This panel closes the front of a hot plate's housing and holds the touch screen at a readable slope. The user taps the screen with a finger, and the front is wiped with isopropanol.

The housing's opening is 317 mm wide and 103.5 high inside, with R16.5 upper corners. Its side edges rise upright for 11 mm, then lean back at 50° to the bench. The panel is joined to the sides and top. Just behind the lower edge stands the bottom pan's flange, 9 mm high.

The screen measures 106 x 68 x 14 mm and goes in from behind. It is centred across the width, 58 mm up the slope from the knee. A bezel of 170 x 98 mm lies on the outer face round the same centre. M3 screws from inside hold it, on a pattern of 140 x 50 mm. We build 300 a year.

One laser-cut blank with one bend makes both the upright lip and the slope. It is steel DC01, 1.5 mm, TIG welded into the housing and powder coated with it.

At 316.8 mm wide it leaves 0.1 mm a side for the weld. The lip is 11 mm high, so it hides the pan's 9 mm flange. The slope runs (103.4 - 11) / sin 50° = 121 mm up to the housing's top.

The upper corners are quarter ellipses, 16.4 mm across and 21.4 mm along the slope. A round shoulder cut at 50° has that shape; a plain radius would leave a gap to fill with weld.

The screen's opening is 108 x 70 mm, 1 mm clear on every side. The bezel overlaps it by 31 mm at the sides and 14 mm above and below, so the cut edge stays out of sight. Four 3.4 mm holes take the M3 screws.

The model, in CadQuery:

```python
"""Front panel."""

import math
import cadquery as cq

STEEL = 1.5
SEAM = 0.1
BASE_W = 320
BASE_H = 105
SHOULDER_R = 18
LIP_H = 11
SLOPE = 50
BEZEL_UP = 58
SCREEN_R = 3.5
SCREEN_SEAT = (107, 69)
BEZEL_SCREWS = (140, 50)
CLEAR = {3: 3.4, 4: 4.5, 5: 5.5}
INNER_W, INNER_H, INNER_R = BASE_W - 2 * STEEL, BASE_H - STEEL, SHOULDER_R - STEEL

sine, cosine = math.sin(math.radians(SLOPE)), math.cos(math.radians(SLOPE))
SLOPED = cq.Plane(origin=(0, 0, LIP_H), xDir=(1, 0, 0), normal=(0, -sine, cosine))

width, length, r = INNER_W - 2 * SEAM, (INNER_H - SEAM - LIP_H) / sine, INNER_R - SEAM
mitre = STEEL / 2 * math.tan(math.radians(90 - SLOPE) / 2)
knee = (STEEL, LIP_H - 2 * mitre)
top = (length * cosine, LIP_H + length * sine)

# a strip bent at a radius of STEEL
panel = (
    cq.Workplane("YZ")
    .polyline([
        (0, 0),
        (0, LIP_H),
        top,
        (top[0] + STEEL * sine, top[1] - STEEL * cosine),
        knee,
        (STEEL, 0),
    ])
    .close()
    .extrude(width / 2, both=True)
    .edges(cq.selectors.NearestToPointSelector((0, 0, LIP_H)))
    .fillet(2 * STEEL)
    .edges(cq.selectors.NearestToPointSelector((0, *knee)))
    .fillet(STEEL)
)

# the corners follow the shell's shoulders
shoulder = cq.Workplane(SLOPED).center(width / 2 - r, length - r / sine)
corner = (
    shoulder.rect(2 * r, 2 * r, centered=False)
    .extrude(-STEEL)
    .cut(shoulder.ellipse(r, r / sine).extrude(-STEEL))
)
panel = panel.cut(corner).cut(corner.mirror("YZ"))

bezel = cq.Workplane(SLOPED).center(0, BEZEL_UP)
window = cq.Sketch().rect(SCREEN_SEAT[0] + 1, SCREEN_SEAT[1] + 1).vertices().fillet(SCREEN_R)
panel = panel.cut(bezel.placeSketch(window).extrude(-STEEL))
panel = panel.cut(bezel.rarray(*BEZEL_SCREWS, 2, 2).circle(CLEAR[3] / 2).extrude(-STEEL))

result = panel
```
